We need the 2 litre stock bottle that is supplied with a hand-pumped bottle-top dispenser, 20,000 a year. A GL45 collar (45 × 4 thread) screws onto it at about 1.5 N m and clamps the pump's 42 mm flange on the rim, which has to seal. The neck must leave at least 24 mm from rim to shoulder. Two tubes hang through the mouth, within 13 mm of the axis; the longer can be set to end 177 to 337 mm below the rim.

The drawn pump stands 301 mm above the rim, and the whole may never pass 600 mm. The outlet is 4.5 mm above the rim and must clear a 200 mm tall vessel. The bottle may be 150 mm across.

It holds water, ethanol, dilute acids or bleach, up to 2 g/cm³, so 4 kg. The hand presses the pump down with 30 N. Steam sterilising at 121 °C, empty.

The bottle has to hold 2 litres, seal at its rim and stand steadily under a pump. PP bears the reagents and 121 °C, and extrusion blowing makes the narrow-necked hollow in one piece.

At 130 mm across it holds about 2.2 litres to the neck: 2.0 in the cylinder and 0.2 in the 45° shoulder. The rim is 240 mm up, so the drawn pump reaches 240 + 301 = 541 mm and the outlet stands at 244.5 mm, above the 200 mm vessel.

The wall is 2.5 mm throughout. The round thread is 1.35 mm deep, which leaves 1.15 mm under its root. The neck is bored to 30 mm. This passes the tubes and leaves a flat sealing ring 5.5 mm wide.

Blowing leaves a pinched seam across the floor. A channel 70 mm wide lifts it 1.5 mm off the bench. The channel runs out at both sides, so the two mould halves can part.

The model, in CadQuery:

```python
"""Bottle."""

import math
import cadquery as cq

GL_D = 45
GL_BORE = 30
GL_LENGTH = 16
BOTTLE_R, SHOULDER_Z, NECK_R, RIM_Z = 65, 166, 20.2, 240
BOTTLE_WALL = 2.5  # throughout, what the neck needs under its round thread, 1.35 deep
PUSH_UP, PUSH_UP_HALF, FOOT_X = 1.5, 30, 35


def outline(*points):
    """A face through (x, y) or (x, y, corner radius) points."""
    corners = [p[:2] for p in points]
    sketch = cq.Sketch().polygon([*corners, corners[0]])
    for x, y, *radius in points:
        if radius:
            sketch = sketch.vertices(cq.NearestToPointSelector((x, y, 0))).fillet(*radius).reset()
    return sketch


def bottle_form(w):
    """All that lies deeper than w inside the blow mould."""
    mitre, thread_z = w * math.tan(math.pi / 8), RIM_Z - GL_LENGTH
    profile = outline(
        (0, w),
        (BOTTLE_R - w, w, 8 - w),
        (BOTTLE_R - w, SHOULDER_Z - mitre, 28 - w),
        (NECK_R - w, SHOULDER_Z + BOTTLE_R - NECK_R - mitre, 5 + w),
        (NECK_R - w, thread_z - 2 + mitre),
        (GL_D / 2 - w, thread_z + mitre),
        (GL_D / 2 - w, RIM_Z - w, 2 - w / 2),
        (0, RIM_Z - w),
    )
    body = cq.Workplane("XZ").placeSketch(profile).revolve(360, (0, 0, 0), (0, 1, 0))
    # The push-up lifts the pinch-off seam clear of the bench; it runs out at both sides
    push_up = outline(
        (-FOOT_X, w),
        (FOOT_X, w),
        (PUSH_UP_HALF, PUSH_UP + w, 8),
        (-PUSH_UP_HALF, PUSH_UP + w, 8),
    )
    return body.cut(cq.Workplane("XZ").placeSketch(push_up).extrude(BOTTLE_R, both=True))


result = (
    bottle_form(0)
    .cut(bottle_form(BOTTLE_WALL))
    .faces(">Z")
    .workplane(origin=(0, 0, RIM_Z))
    .hole(GL_BORE, 2 * BOTTLE_WALL)
)
```
